- Lengthens the target that a proximity switch sees under a gripper jaw. The target is the head of a setting screw.
- Screw: M2.5 x 20 socket cap screw, head 4.5 diameter and 2.5 long. Datum is the underside of that head. The first 1.35 mm of shank may have no full thread.
- The part sits against the head and must stay there while a key turns the screw; the joint is tightened to 0.5 N m.
- Groove round it: 6 wide and 5 deep, corners rounded 0.5, screw axis 2.5 from the open side.
- Switch: inductive, 4 mm face, range 0.8, its face 2.65 from the screw axis.
- Head and part together must give a signal over 6 mm of jaw travel.
- Oil mist. 800 a year.

An inductive switch wants steel, so this is a small collar turned from C45 and blackened against rust, which the oil mist also helps to keep off. The head already gives 2.5 mm of target, so the collar is 3.5 mm long and the two make 6.

At 4.6 mm diameter it passes the switch with 2.65 − 2.3 = 0.35 mm of air, well inside the range of 0.8. The head beside it passes at 0.4 mm, so the switch sees one target. In the groove the collar has 0.7 mm free on each side.

It is tapped M2.5 and tightens against the head like a nut. The shank's thread doesn't run right up to the head, so a 2.7 mm counterbore, 1.4 mm deep, clears the run-out. Without it the collar would bind before it seated. About 2 mm of thread remains, between four and five turns. The end at the head has a 0.2 mm chamfer.

The part in build123d (millimetres):

```python
"""Switch cam. Z runs along the screw towards its head: the head's underside is at Z = CAM_L, the origin at the far end."""

from math import radians, tan
from typing import NamedTuple
from build123d import *

class Drilling(NamedTuple):
    """A hole: diameter, depth at full diameter, countersunk mouth, metric thread, its depth, and the point's angle."""
    d: float
    depth: float
    mouth: float = 0
    thread: float = 0
    thread_depth: float = 0
    point: float = 140

    @property
    def tip(self):
        return round(self.d / 2 / tan(radians(self.point / 2)), 3)


CAM_D = 4.6
CAM_L = 3.5
CAM_EDGE = 0.2
CAM_THREAD = Drilling(2.05, CAM_L, 0, 2.5, CAM_L)
CAM_RELIEF = Drilling(2.7, 1.4)  # clears the three pitches of run-out under an ISO 4762 head
ON_BASE = (Align.CENTER, Align.CENTER, Align.MIN)
UP = (0, 0, 1)


def drill(hole, points, facing):
    """Cuts a Drilling at each point of a face that looks toward facing."""
    r, wide = hole.d / 2, (hole.thread or hole.d) / 2
    side = [(hole.mouth / 2, 0), (wide, wide - hole.mouth / 2)] if hole.mouth else [(wide, 0)]
    if hole.thread:
        side += [(wide, -hole.thread_depth), (r, -hole.thread_depth)]
    outline = [(0, 0), *side, (r, -hole.depth), (0, -hole.depth - hole.tip)]
    cutter = Solid.revolve(Face(Wire.make_polygon([(u, 0, v) for u, v in outline])), 360, Axis.Z)
    add([Plane(point, z_dir=facing) * cutter for point in points], mode=Mode.SUBTRACT)


with BuildPart() as cam:
    Cylinder(CAM_D / 2, CAM_L, align=ON_BASE)
    chamfer(cam.edges().filter_by(GeomType.CIRCLE).sort_by(Axis.Z)[-1], CAM_EDGE)
    Hole(CAM_THREAD.thread / 2)
    drill(CAM_RELIEF, [(0, 0, CAM_L)], UP)

result = cam.part
```
